Cover for the three AAA cells in a toy's hand remote, 200,000 a year. Toy rules: it opens only with a tool, and whatever fastens it can't get lost.

Datum: the middle of the recess's lower edge, y up the remote, depth inward from the remote's back.

- Recess: 54.4 x 46.7 mm, 1.5 mm deep, round a cell bay 50.1 x 34 mm.
- Two pockets, 6.4 mm wide at x ±12, run 1.85 mm under the remote's skin below the recess, from depth 1.5 to 13.6.
- A well at x 0, y 39.65, 7.5 mm wide and 1.4 mm longer upward, goes down to depth 7.6. A 1.75 mm pilot hole, 5 mm deep, follows in its floor.
- The cells (34 g together) lie 1.75 mm deep and strike the cover when the remote falls 1.5 m.
- The outside must be flush.

The door is 54.1 x 45 mm and 1.5 mm thick, so it lies flush and clears the cells by 0.25 mm. It is shorter than the recess because it goes in 1.4 mm high and then slides down, which pushes two 6 mm tabs under the remote's skin.

One screw at the other end holds it. The 1.75 mm pilot suits a 2.2 mm tapping screw. I specify one 10 mm long, necked to 1.6 mm behind 4.4 mm of thread. The door's hole is 1.9 mm, so the neck turns freely and the thread can't fall back through. When undone, the thread lies in a 4.4 mm deep pocket in the door's 6.9 mm boss, which reaches the well's floor. The head is sunk 2 mm.

It is moulded in ABS, tough enough for the cells' knock, and parts on its inner face. The gate is on a tab's tip, out of sight. The pocket leaves 0.7 mm there when the door is shut, but on its way in, 1.4 mm high, the tip passes the recess's lower edge with only 0.25 mm to spare. So the stub must be trimmed to 0.2 mm or less.

The part in build123d (millimetres):

```python
"""Battery door, in the remote's axes: the brief's datum lies at (0, 12.85, -27.3), and z points inward."""

import math
from build123d import *

DRAFT = 1.0  # degrees, on walls
RIB_DRAFT = 0.6  # degrees, on ribs and bosses and in bores
CASE_WALL = 1.5
REAR_Z = -27.3
CASE_BOSS = 4.4
WELL_D = 4.8
AAA_L = 44.3
AAA_PITCH = 11.2
BAY_Y = 30
BAY_W = 3 * AAA_PITCH + 0.4
DOOR_SCREW_Y, DOOR_SLIDE, DOOR_TABS = BAY_Y + BAY_W / 2 + 5.5, 1.4, (-12, 12)
DOOR_SCREW_L = 10
DOOR_THREAD = 4.4
DOOR_HOLE = 1.9
STRIP_T = 0.3
SPRING_FITTED = 5.2
BAY_HALF = (AAA_L + SPRING_FITTED) / 2 + STRIP_T


def slant(height, angle=DRAFT):
    return abs(height) * math.tan(math.radians(angle))


def post(at, d, tip, root, draft=RIB_DRAFT):
    """A drafted boss or core pin along z, d across at its tip."""
    plane = Plane((at[0], at[1], root), z_dir=(0, 0, 1 if tip > root else -1))
    return Solid.make_cone(d / 2 + slant(tip - root, draft), d / 2, abs(tip - root), plane)


def block(xs, ys, zs):
    (x0, x1), (y0, y1), (z0, z1) = sorted(xs), sorted(ys), sorted(zs)
    return Solid.make_box(x1 - x0, y1 - y0, z1 - z0, Plane((x0, y0, z0)))


DOOR_X, DOOR_Y = BAY_HALF + 2, (BAY_Y - BAY_W / 2, DOOR_SCREW_Y + 5.5)
DOOR_TAB_Y = DOOR_Y[0] - DOOR_SLIDE + 0.1
DOOR_Z, DOOR_CUP_D, DOOR_CUP_Z, DOOR_HEAD_Z = REAR_Z + CASE_WALL, 7, REAR_Z + 2 + DOOR_SCREW_L - DOOR_THREAD, REAR_Z + 2

with BuildPart() as door:
    add(block((-DOOR_X, DOOR_X), DOOR_Y, (REAR_Z, DOOR_Z)))
    add([block((x - 3, x + 3), (DOOR_TAB_Y, DOOR_Y[0] + 1.2), (DOOR_Z, DOOR_Z + 1.1)) for x in DOOR_TABS])
    add(post((0, DOOR_SCREW_Y), DOOR_CUP_D - 0.1, DOOR_CUP_Z, DOOR_Z))
    add(post((0, DOOR_SCREW_Y), CASE_BOSS, DOOR_CUP_Z - DOOR_THREAD, DOOR_CUP_Z), mode=Mode.SUBTRACT)  # the undone screw's thread lies in here
    with Locations(Location((0, DOOR_SCREW_Y, REAR_Z), (180, 0, 0))):
        CounterBoreHole(DOOR_HOLE / 2, WELL_D / 2 - 0.1, DOOR_HEAD_Z - REAR_Z)

result = door.part
```
